Each driven wheel of a robotic mower turns on a short shaft outside the sealed chassis. We need the part that carries that shaft's bearings; 40,000 a year.

All distances run outward from the outer face of the gearmotor's flange.

- The flange is 58 mm square. The gearmotor's boss, 28 mm across, stands 2 mm out of it, into this part. Four 3.9 mm screws at ±23 mm pass through both parts into the chassis.
- An O-ring, 42 x 2 mm, seals the joint.
- Two 12 x 28 x 8 bearings sit at 10 to 18 mm and 21 to 29 mm. The shaft's collar pushes the inner one outward, and a circlip pushes the outer one inward.
- A 12 x 30 x 7 lip seal sits at 30.5 to 37.5 mm.
- The wheel's hub begins at 38 mm. From 26 mm outward, stay within 50 mm diameter.
- The wheel load acts at 46 mm: 54 N standing, 165 N in a knock.
- Wet grass and mud all season.

A knock of 165 N at 46 mm loads the outer bearing with 165 x 32 / 11 = 480 N, so the bores must stay round and in line. I choose PBT with 30% glass, moulded. Just outside the flange the tube is 36 mm outside and 28.5 mm inside; bending there is only 165 x 42 / 2,820 = 2.5 MPa, even without the four ribs.

A 3 mm shoulder between the bearings holds both: one is pushed against it from each side. The bores need draft to leave their core pins, and a drafted bore grips a ring at one end only. Six straight ribs in each bore, 27.92 mm across, therefore hold the 28 mm ring along its length. In glass-filled nylon that hold wouldn't last: wet all season, it swells by about 0.3%, which widens the bore by 28 x 0.003 = 0.08 mm, all that the ribs squeeze. PBT takes up hardly any water, so the ribs keep their squeeze.

The seal has its own seat of 29.9 to 30.0 mm with a lead-in at the mouth. The O-ring groove is 1.55 mm deep and squeezes the 2 mm cord by 22%. The tube ends at 37.5 mm, half a millimetre short of the hub.

CAD program (build123d, mm):

```python
"""Axle housing, of PBT with 30% glass. z runs outward from the inner face of the gearmotor's flange, which is 4 mm thick: each z is the brief's distance plus 4."""

import math
from functools import cache
from build123d import *

ADD = Mode.ADD
CUT = Mode.SUBTRACT
SIDES = (-1, 1)  # left, right
DRAFT = 1
BIG_HOLE = 4.6
DRIVE_D = 42
DRIVE_SCREW = 23


def outline(points, plane=Plane.XY, r=0):
    """A closed outline. A third number in a point rounds that corner; r rounds all others."""
    turn = sum(a[0] * b[1] - a[1] * b[0] for a, b in zip(points, [*points[1:], points[0]]))
    with BuildSketch(plane) as sketch:
        with BuildLine():
            Polyline(*[p[:2] for p in points[::1 if turn > 0 else -1]], close=True)
        make_face()
        for p in points:
            if radius := p[2] if len(p) > 2 else r:
                fillet(sketch.vertices().sort_by_distance((*p[:2], 0))[0], radius)
    return sketch.sketch.face()


def section(*points):
    """Half a section (radius, z), to be revolved about Z."""
    return outline(points, Plane.XZ)


def level(z):
    return Plane.XY.offset(z)


def oblong(x0, x1, y0, y1, z, r=0):
    return outline([(x0, y0), (x1, y0), (x1, y1), (x0, y1)], level(z), r)


def pin(d, z0, z1, draft=0.0, mode=ADD):
    """A round boss or hole at the current locations: d across at z0, narrowing toward z1 by its draft."""
    tip = d - 2 * abs(z1 - z0) * math.tan(math.radians(draft))
    plane = Plane((0, 0, z0), (1, 0, 0), (0, 0, z1 - z0))
    add(Solid.make_cone(d / 2, tip / 2, abs(z1 - z0), plane) if draft else Solid.make_cylinder(d / 2, abs(z1 - z0), plane), mode=mode)


def block(sketch, height, draft=DRAFT, mode=ADD):
    """An extrusion at the current locations, which narrows by its draft."""
    add(extrude(sketch, height, taper=draft, mode=Mode.PRIVATE), mode=mode)


def tube(outside, inside, length):
    with BuildPart() as part:
        pin(outside, 0, length)
        pin(inside, 0, length, mode=CUT)
    return part.part


DRIVE_SCREWS = [(a * DRIVE_SCREW, b * DRIVE_SCREW, 0) for a in SIDES for b in SIDES]
FLANGE_T = 4
BEARING_Z = (14, 25)
SEAL_Z = 34.5
SEAL_R = 15  # the seat of a DIN 3760 seal, 12 x 30 x 7


@cache
def make_axle_housing():
    top = SEAL_Z + 7
    with BuildPart() as housing:
        block(oblong(-29, 29, -29, 29, FLANGE_T, 5), 4)
        pin(36.2, FLANGE_T, top, 0.8)
        with PolarLocations(0, 4):
            add(Solid.make_loft([oblong(16, r, -w, w, z).wire() for z, r, w in ((FLANGE_T + 3, 28, 1.4), (top - 12, 18.2, 1.1))]))
        revolve(section((0, FLANGE_T), (14.8, FLANGE_T), (14.28, FLANGE_T + 0.5), (14.06, BEARING_Z[0] + 8), (12.6, BEARING_Z[0] + 8), (12.6, BEARING_Z[1]), (14.06, BEARING_Z[1]), (14.18, SEAL_Z),
                        (SEAL_R - 0.05, SEAL_Z), (SEAL_R + 0.01, top - 0.5), (SEAL_R + 0.5, top), (0, top)), Axis.Z, mode=CUT)
        with Locations((0, 0, FLANGE_T)):  # groove for the O-ring against the motor's flange
            add(tube(DRIVE_D + 5.4, DRIVE_D, 1.55), mode=CUT)
        for z in BEARING_Z:  # straight ribs grip the bearings in the drafted bores
            with Locations((0, 0, z)), PolarLocations(0, 6, 15):
                block(oblong(13.96, 15, -0.3, 0.3, 0), 8, 0)
        with Locations(DRIVE_SCREWS):
            pin(BIG_HOLE, FLANGE_T, FLANGE_T + 4, mode=CUT)
    return housing.part


result = make_axle_housing()
```
